Two of these hold a cooling radiator under a drone's arm, in the air from the rotor.

Datum: the arm tube's axis, y across, z up.

1. The tube is 40 mm outside and must not be drilled. The hanger may be slid on from its end.
2. The radiator's top is at z = -41 and is 130 mm wide. It has M4 threads, 8 mm deep, at y = ±57.
3. The radiator weighs 0.75 kg empty. Allow 20 N for each hanger in a 3 g landing.
4. An 8 mm spray hose runs along the arm, on either side, and must be kept from chafing. Its grommet needs an 11 mm hole, at y = ±25, z = -29.
5. Block as little air as possible.
6. Wet, with farm chemicals; constant engine vibration.
7. 400 a year.

All the interfaces lie in one plane across the tube, so a flat plate does the whole job. It is laser-cut from 8 mm 6061, and edge-on it hides only an 8 mm strip of radiator from the air.

The top is a 49 mm ring round the tube, split by a 2 mm slot between two ears. One M4 screw across the ears clamps it, clear of the tube. A spreading web leads down to a foot 130 mm wide and 6 mm high, with a vertical 4.5 mm hole at each end for the radiator screws. An M4 × 12 screw reaches 6 mm into the radiator.

These holes are drilled into the plate's edge. That sets its thickness: 8 mm leaves 1.75 mm beside a 4.5 mm hole.

Both 11 mm hose holes are cut, so one shape serves either side. Anodising resists the spray.

The part in CadQuery (millimetres):

```python
"""Radiator hanger. The tube runs along z; x is the brief's y (across), and y is the brief's z (up)."""

import cadquery as cq

CLEAR = {3: 3.4, 4: 4.5, 5: 5.5, 6: 6.6, 8: 9}
TUBE_D = 40
GUIDE_HOLE = 11
RADIATOR_W = 130
RADIATOR_Z = -41
HANGER_T = 8
HANGER_RING = 49
HANGER_FOOT = 6
HANGER_SCREW = 57
HANGER_GUIDE = (25, -29)
EAR, EAR_SLIT = (14, 12), 2

foot, ring = RADIATOR_Z + HANGER_FOOT, HANGER_RING / 2

# ring, ear, web and foot
ear = cq.Workplane("XY").rect(EAR[0], ring + EAR[1], centered=(True, False)).extrude(HANGER_T)
web = (
    cq.Workplane("XY")
    .polyline([(-20, -10), (-46, foot), (46, foot), (20, -10)])
    .close()
    .extrude(HANGER_T)
)
base = (
    cq.Workplane("XY", origin=(0, RADIATOR_Z, 0))
    .rect(RADIATOR_W, HANGER_FOOT, centered=(True, False))
    .extrude(HANGER_T)
)
hanger = cq.Workplane("XY").circle(ring).extrude(HANGER_T).union(ear).union(web).union(base)

# tube, ear slit and guide holes
tube = cq.Workplane("XY").circle(TUBE_D / 2).extrude(HANGER_T)
slit = cq.Workplane("XY").rect(EAR_SLIT, ring + EAR[1], centered=(True, False)).extrude(HANGER_T)
guides = (
    cq.Workplane("XY")
    .pushPoints([(s * HANGER_GUIDE[0], HANGER_GUIDE[1]) for s in (-1, 1)])
    .circle(GUIDE_HOLE / 2)
    .extrude(HANGER_T)
)
hanger = hanger.cut(tube).cut(slit).cut(guides)

# clamp screw: clearance on one side of the slit, thread on the other
clamp = cq.Workplane("YZ", origin=(0, ring + EAR[1] / 2, HANGER_T / 2))
hanger = hanger.cut(clamp.circle(CLEAR[4] / 2).extrude(-EAR[0]))
hanger = hanger.cut(clamp.circle(4 / 2).extrude(EAR[0]))

# radiator screws, up through the foot
screws = (
    cq.Workplane("XZ", origin=(0, RADIATOR_Z, HANGER_T / 2))
    .pushPoints([(s * HANGER_SCREW, 0) for s in (-1, 1)])
    .circle(CLEAR[4] / 2)
    .extrude(-HANGER_FOOT)
)
result = hanger.cut(screws)
```
